A side-hinged cabinet door must stop at 100° and stay wherever it is left. It weighs 2.4 kg, with its middle 254 mm from the hinge axis, and that axis leans back 7°, so the door tends to swing shut. The stay links two pins parallel to the hinge axis, both with 8 mm shoulders.

Positions are from the hinge axis with the door shut. The door's pin is 140 mm across and 10.5 mm into the cabinet, and moves with the door. The frame's pin is fixed, 240 mm across and 25.5 mm in. On the door's pin the shoulder is 2.5 mm long. On the frame's pin the stay is pinched between two nylon washers, 24 mm across, by a 56 N spring, and must slide between them.

Somebody may push the open door on with 100 N at its edge, which pulls the stay with 464 N. When shut, keep clear of a switch that starts 443 mm across and lies 9.5 to 40.5 mm in, and of a wall 474 mm across. Laboratory air, ethanol wipes. 300 a year.

The pins are 101.1 mm apart with the door shut and 303.0 mm apart at 100°. A flat bar with a hole at one end and a slot can follow that, and the slot's far end makes the stop. At the shut end the slot runs 3 mm further than needed, so that it never holds the door off its seal.

The stay rubs on both faces, with 2 × 0.25 × 56 = 28 N. The leaning door pulls itself shut with 2.4 × 9.81 × sin 7° × 254 = 729 N mm. At 4° the stay pulls 33 mm from the hinge axis, and 28 × 33 = 924 N mm holds the door. Just off shut that lever is only 10.4 mm, which gives 291 N mm, so a door left within a few degrees of shut swings shut: there the need is missed. To hold it there too would take over 729/10.4 = 70 N of friction, and so a spring of more than 140 N. The hole must then fit the door's pin closely as well: with 0.3 mm of play, a door left 1° open falls shut before the stay slides.

It is laser cut from 2 mm stainless 304. That leaves 0.5 mm of play on the 2.5 mm shoulder, and the bare faces can rub on nylon with no coating to wear off.

The bar is 18 mm wide, and hole and slot are 8.3 mm. Each leg beside the slot is 4.85 mm wide: 464/(2 × 4.85 × 2) = 24 MPa. The bridge at the slot's end bends between the legs: (464 × 13.15/8)/(2 × 4.85²/6) = 97 MPa, under half of the steel's yield. Shut, the rounded tip passes about 6 mm behind the switch.

The model, in FreeCAD:

```python
"""Door stay. It slides with 28 N between two sprung nylon washers, which holds the door wherever it is left beyond 4 degrees. The end of its slot is the stop.

The origin is the middle of the hole for the door's pin, on the bar's underside; x runs along the bar to the slot.
STAY_ENDS and HINGES are measured from the door's front face and the cabinet's middle, not from the hinge axis."""

import FreeCAD as App
import Part
from FreeCAD import Vector

WIDTH = 508
THICK = 2
DOOR_T = 26
KNUCKLE = 7
HINGE_Z = (60, 370)
DOOR_ANGLE = 100
STAY_W = 18
STAY_ENDS = ((40, 114), (55, 14))
SHOULDER_D = 8
FIT = 0.3
HALF = WIDTH / 2


def slot(x1, x2, width):
    """A solid slot along x, with its end centres at x1 and x2."""
    r = width / 2
    edges = [
        Part.LineSegment(Vector(x1, -r, 0), Vector(x2, -r, 0)).toShape(),
        Part.Arc(Vector(x2, -r, 0), Vector(x2 + r, 0, 0), Vector(x2, r, 0)).toShape(),
        Part.LineSegment(Vector(x2, r, 0), Vector(x1, r, 0)).toShape(),
        Part.Arc(Vector(x1, r, 0), Vector(x1 - r, 0, 0), Vector(x1, -r, 0)).toShape(),
    ]
    return Part.Face(Part.Wire(edges)).extrude(Vector(0, 0, THICK))


HINGES = [Vector(DOOR_T + KNUCKLE / 2, HALF, z) for z in HINGE_Z]

on_door, on_frame = [Vector(x, y, 0) - HINGES[0] for x, y in STAY_ENDS]
shut = (on_door - on_frame).Length
taut = (App.Rotation(Vector(0, 0, 1), -DOOR_ANGLE).multVec(on_door) - on_frame).Length

stay = slot(0, taut, STAY_W)
stay = stay.cut(slot(shut - 3, taut - FIT / 2, SHOULDER_D + FIT))
stay = stay.cut(Part.makeCylinder((SHOULDER_D + FIT) / 2, THICK))

result = stay
Part.show(result)
```
